A small stereo camera hangs on the nose of a beach robot from a joint that is aimed once and then clamped. Two of your parts make the joint, one each side of a pair of 12 mm thick tongues.

Put the datum at the upper pivot, in the fixed tongue. The lower pivot, in the camera's cradle, is 47.1 mm away. An M5 screw passes through both parts and the tongue at each pivot, and a hand nut clamps it. Around each pivot a radius of 20 mm is free. The screws are 30 mm long, and their nuts need at least 8 mm of thread.

The camera weighs next to nothing, but someone will knock it: take 50 N sideways at the lower pivot. Salt spray and sun all day. Forty a year.

Clamping wants flat faces and the knock wants some stiffness sideways; nothing here needs a third dimension. So it is a flat link, laser cut from 4 mm 5052 and powder coated black against the salt.

The ends are full rounds of 10 mm radius about the pivots, which makes it 67 mm long and 20 wide. They stay inside the free 20 mm at any angle of the joint. The holes are 5.5 mm, for M5 with play.

A 50 N knock at 47 mm gives 2.35 N m, shared by two links. At the hole each has (20 − 5.5) × 4² / 6 = 39 mm³, so the stress is about 30 MPa, far below yield. Two links and a tongue stack to 20 mm, which leaves 10 mm of the screw for the nut. The link is symmetrical, so it fits either side and either way up.

CAD program (CadQuery, mm):

```python
"""Mount link."""

import math
import cadquery as cq

CLEAR = {3: 3.4, 4: 4.5, 5: 5.5, 6: 6.6, 8: 9, 10: 11}
MOUNT_LINK_T = 4
MOUNT_PIVOTS = [(-543, 378), (-533, 332)]

span = math.dist(*MOUNT_PIVOTS)
link = (
    cq.Workplane("XY")
    .center(span / 2, 0)
    .slot2D(span + 20, 20)
    .extrude(MOUNT_LINK_T)
    .pushPoints([(-span / 2, 0), (span / 2, 0)])
    .circle(CLEAR[5] / 2)
    .cutThruAll()
)

result = link
```
